The iron of a small three-phase servo motor's stator is a stack of identical sheets, 45 mm long. Design the sheet; 135,000 are needed a year.

- Rotor: six poles, 27 mm across, running at 5,000 rpm on the common axis.
- Housing: bore 52 mm, aluminium. The stack must stay tight when shrunk in.
- Winding: one coil round each tooth, 52 turns of 0.5 mm wire, laid by a needle that enters from the bore.
- Paper liners 0.2 mm thick go into the slots and must not be cut.
- To suppress cogging, each sheet is turned a little from the last, 20° over the stack.
- The iron works at up to about 130 °C.

Six poles and three phases suit nine teeth, one coil on each. At 5,000 rpm the flux alternates at 250 Hz, so the sheet is thin electrical steel, 0.5 mm M400-50A. At this number a progressive die pays, and it gives every sheet the same slots.

The bore is 28 mm, which leaves 0.5 mm of air round the rotor. Teeth are 5 mm wide. Behind the slots, 2.8 mm of iron remains, a little over half a tooth, because each tooth's flux divides in two there. Slot mouths are 2 mm wide for the needle.

The outside is 52.09 mm, for 0.09 mm of interference in the housing. It is a plain circle without notches, so each sheet can be turned freely for the skew. Slot corners are rounded to 0.3 mm, which spares both the punch and the paper.

The model, in build123d:

```python
"""Lamination."""

import math
from build123d import *

SHRINK = 0.09
DRAFT = 1
STATOR_D = 52
STATOR_BORE = 28
SHEET_T = 0.5
SLOTS = 9
TOOTH_W, SLOT_MOUTH, SLOT_LIP, SLOT_BOTTOM, BOTTOM_ANGLE = 5, 2, 15.1, 23.2, 7
HALF_SLOT = 180 / SLOTS
SLOT_CORNER_R = 0.3
SLOT_SLOPE, BOTTOM_SLOPE, DRAFT_SLOPE = (math.tan(math.radians(angle)) for angle in (HALF_SLOT, BOTTOM_ANGLE, DRAFT))
SLOT_COS = math.cos(math.radians(HALF_SLOT))


def slot_wall(inset):
    """One side of the slot on +x, moved into the slot by inset: the mouth's edge, the tooth's neck and root, the slot's middle."""
    lip, bottom, side = SLOT_LIP + inset, SLOT_BOTTOM - inset, (TOOTH_W / 2 + inset) / SLOT_COS
    root = (bottom * SLOT_SLOPE - side) / (1 + SLOT_SLOPE * BOTTOM_SLOPE)
    return [(lip, SLOT_MOUTH / 2), (lip, lip * SLOT_SLOPE - side), (bottom - root * BOTTOM_SLOPE, root), (bottom, 0)]


def mirrored(side):
    return side + [(x, -y, *rest) for x, y, *rest in side[-2::-1]]


def slot_outline(grown=0):
    mouth = SLOT_MOUTH / 2 + grown
    return mirrored([(STATOR_BORE / 2 - 1, mouth), (SLOT_LIP - grown, mouth)] + slot_wall(-grown)[1:])[::-1]


with BuildSketch() as slot:
    Polygon(*slot_outline(), align=None)
    fillet(slot.vertices(), SLOT_CORNER_R)
with BuildPart() as sheet:
    with BuildSketch():
        Circle((STATOR_D + SHRINK) / 2)
        Circle(STATOR_BORE / 2, mode=Mode.SUBTRACT)
        with PolarLocations(0, SLOTS, HALF_SLOT):
            add(slot.sketch, mode=Mode.SUBTRACT)
    extrude(amount=SHEET_T)

result = sheet.part
```
